- Fits in the end of a long idler roller and holds its ball bearing.
- Roller: steel tube, 90 mm outside and 86 mm inside, one cup at each end.
- Bearing: 6204, 20 × 47 × 14 mm, flush with the cup's outer face. Its inner ring sits on a fixed stub axle; the outer ring turns with the roller.
- Load: belts pull the roller with 2.2 kN in all, always in the same direction, so one end can see 1.1 kN.
- Speed about 270 rpm.
- Lint and dry indoor air.
- The tube's wall is only 2 mm and must not be distorted.
- 160 a year.

The load keeps its direction while the outer ring turns, so that ring would creep in a loose seat. I bore the seat to 46.99 mm, a light press fit, 14 mm deep against a shoulder. The bore behind it is 40 mm.

A press fit or weld in the tube could distort its 2 mm wall. The cup's body is 85.9 mm in diameter, 0.1 mm under the tube's bore, and is bonded with retaining compound. With 22 mm of length inside the tube, the bond has nearly 6,000 mm² for 1.1 kN.

A lip, 2 mm thick and 90 mm in diameter, rests on the tube's end, sets the depth and finishes flush with its outside. The inner end tapers slightly so that it enters easily.

All faces are round, so it is turned from a billet. Mild steel expands with the steel tube and keeps the bond gap constant. Zinc plating covers all but the seats.

CAD program (CadQuery, mm):

```python
"""Idler cup."""

import cadquery as cq

GLUE_GAP = 0.1
TIGHT = 0.01  # a bearing's seats, k5 and N7
BEARINGS = {608: (8, 22, 7), 6001: (12, 28, 8), 6204: (20, 47, 14), 6205: (25, 52, 15)}
TUBE_WALL = 2
ROLLER_D = 90
CUP_LIP = 2


def half_section(points):
    """The sketch of a turned piece: (diameter, z) round its half section."""
    return cq.Workplane("XZ").polyline([(d / 2, z) for d, z in points]).close()


tube = ROLLER_D
length = 24
bearing = 6204

grip, (_, seat, width) = tube - 2 * TUBE_WALL - GLUE_GAP, BEARINGS[bearing]
cup = half_section(
    [
        (seat + 1, 0),
        (tube, 0),
        (tube, CUP_LIP),
        (grip, CUP_LIP),
        (grip, length - 1),
        (grip - 2, length),
        (seat - 7, length),
        (seat - 7, width),
        (seat - TIGHT, width),
        (seat - TIGHT, 0.5),
    ]
).revolve(360, (0, 0, 0), (0, 1, 0))

result = cup
```
